Two zinc castings of a 25 GBd module meet in a stepped seam, and this piece makes continuous electrical contact along one side of it. A lip 0.6 mm wide on the lower casting faces a rebate in the upper one, with 0.6 mm between lip and rebate roof once closed, and 0.35 mm of room either side of the lip's middle line. From the module's centreline and the front of the body, that line runs straight through x 6.6, y 1.3; x 6.6, y 22.5; x 8.15, y 22.5; and x 8.15, y 36.2. The other side is its mirror image, and one part number should serve both, 200,000 a year in all.

To press on both castings along the whole run, the bead is 0.75 mm high in a 0.6 mm gap, a squeeze of 20%. It is 0.5 mm wide, just narrower than the lip. Squeezed, it spreads to about 0.5 x 0.75 / 0.6 = 0.63 mm, which still fits the 0.7 mm of room.

It follows the lip's line, with one jog outward of 1.55 mm. The section is a plain rectangle, the same from above and below, so a bead turned over fits the other side.

Silicone filled with nickel-graphite conducts and springs back. The piece is transfer moulded from its middle, so the compound has only half the length to fill each way. The moulded shape also keeps the jog in place while it is stuck into the rebate.

The model, in FreeCAD:

```python
"""Seam gasket. The bead of the +x side; turned over, it fits the other."""

import FreeCAD as App
import Part
from FreeCAD import Vector

STOP = 48.2  # face between the horns, which meets the cage's stop tab
WALL_END = STOP - 3.2
PLAY = 0.1
NECK_Y = 23.2
BOARD_W, LEDGE_Y = 15.5, NECK_Y - 0.4  # between the neck and the screws; where the cover's ledges begin
BAY_W = 12.6
ROOM_Y = (1.0, WALL_END - 1)
BOSS_D = 3.2
BOSS_Y = 38.5
NOTCH_R = BOSS_D / 2 + PLAY
LIP_W = 0.6
BEAD_W = 0.5
BEAD_H = 0.75
LIP_X, LIP_Y = ((BAY_W + LIP_W) / 2, (BOARD_W + LIP_W) / 2 + PLAY), (ROOM_Y[0] + 0.3, LEDGE_Y - LIP_W / 2, BOSS_Y - NOTCH_R - LIP_W)
LIP_PATH = [(LIP_X[0], LIP_Y[0]), (LIP_X[0], LIP_Y[1]), (LIP_X[1], LIP_Y[1]), (LIP_X[1], LIP_Y[2])]


def lip_runs(width):
    """The straight runs of a strip along the lip: x0, x1, (y0, y1)."""
    return [(a[0] - width / 2, b[0] + width / 2, (a[1] - width / 2, b[1] + width / 2)) for a, b in zip(LIP_PATH, LIP_PATH[1:])]


runs = []
for x0, x1, (y0, y1) in lip_runs(BEAD_W):
    runs.append(Part.makeBox(x1 - x0, y1 - y0, BEAD_H, Vector(x0, y0, -BEAD_H / 2)))
bead = runs[0].multiFuse(runs[1:]).removeSplitter()

result = bead
Part.show(result)
```
